You are designing the hollow pivot on which a machine's head tilts.

- Datum: the housing's front face on the pivot axis, z going back into the housing.
- Housing bore: Ø62 from z = 0 to 20 and Ø59 from z = 74 to 94, where it ends; wider than Ø59 between.
- In front: the head's plate, 8 mm thick, with four countersunk holes for M4 x 16 screws on a 48 mm circle, at 45° to the upright.
- Behind: a cap with two 4.5 mm holes on a 48 mm circle, one above and one below the axis. M4 x 12 screws pass 4 mm of it. It turns with the pivot and must not clamp the housing.
- Load: head and glass, about 80 N, acting 82 mm in front of the datum.
- Motion: 35° by hand, now and then, without grease.
- A motor cable and an earth wire pass through the middle.
- 4,000 a year.

The head hangs in front of its pivot, so the rear end is lifted by 80 x 82 / 94 = 70 N. That is little for a tube this size. What matters is a smooth fit over a long bore.

The trunnion is turned from 6061-T6 and hard anodised, which gives the dry sliding faces a hard skin. It measures 61.92 mm over the first 18 mm and 58.92 mm behind, 0.08 mm less than each bore. The thin end passes freely through the front seat during assembly, and a short cone joins the two diameters.

It is 94.6 mm long, 0.6 more than the housing. The cap therefore tightens on the trunnion's end and leaves the head free to turn.

A 35 mm bore passes the cables and leaves a wall about 12 mm thick at the rear. The M4 threads sit near the middle of that wall. They are 10 mm deep at both ends, for screws that enter by 8.

The model, in OpenSCAD:

```openscad
// Trunnion.

$fn = 96;
eps = 0.01;

PITCH = 0.7;  // M4, ISO metric coarse
SEAM = 24;
PAD_FACE = 118;
// the trunnion's two seats
SEAT_FRONT = 62;
SEAT_BACK = 59;
SEAT_L = 20;
TRUNNION_L = PAD_FACE - SEAM + 0.6;
TRUNNION_BORE = 35;
TRUNNION_PCD = 48;
TRUNNION_SCREWS = [for (a = [45:90:315]) TRUNNION_PCD / 2 * [cos(a), sin(a)]];
CAP_SCREWS = [[0, TRUNNION_PCD / 2], [0, -TRUNNION_PCD / 2]];
TRUNNION = [
    [TRUNNION_BORE / 2, 0],
    [SEAT_FRONT / 2 - 0.04, 0],
    [SEAT_FRONT / 2 - 0.04, SEAT_L - 2],
    [SEAT_BACK / 2 - 0.04, SEAT_L - 0.5],
    [SEAT_BACK / 2 - 0.04, TRUNNION_L - 0.5],
    [SEAT_BACK / 2 - 0.54, TRUNNION_L],
    [TRUNNION_BORE / 2, TRUNNION_L]
];

// Tapped hole that goes up from the origin, with its tap drill's point
module tapped(m, length) {
    r = (m - PITCH) / 2;
    depth = length + 2 * PITCH;
    rotate_extrude()
        polygon([
            [0, -eps],
            [m / 2, -eps],
            [m / 2, length],
            [r, length],
            [r, depth],
            [0, depth + 0.6 * r]
        ]);
}

module trunnion() {
    difference() {
        rotate_extrude() polygon(TRUNNION);

        for (p = TRUNNION_SCREWS)
            translate([p.x, p.y, 0]) tapped(4, 10);

        for (p = CAP_SCREWS)
            translate([p.x, p.y, TRUNNION_L]) rotate([180, 0, 0]) tapped(4, 10);
    }
}

trunnion();
```
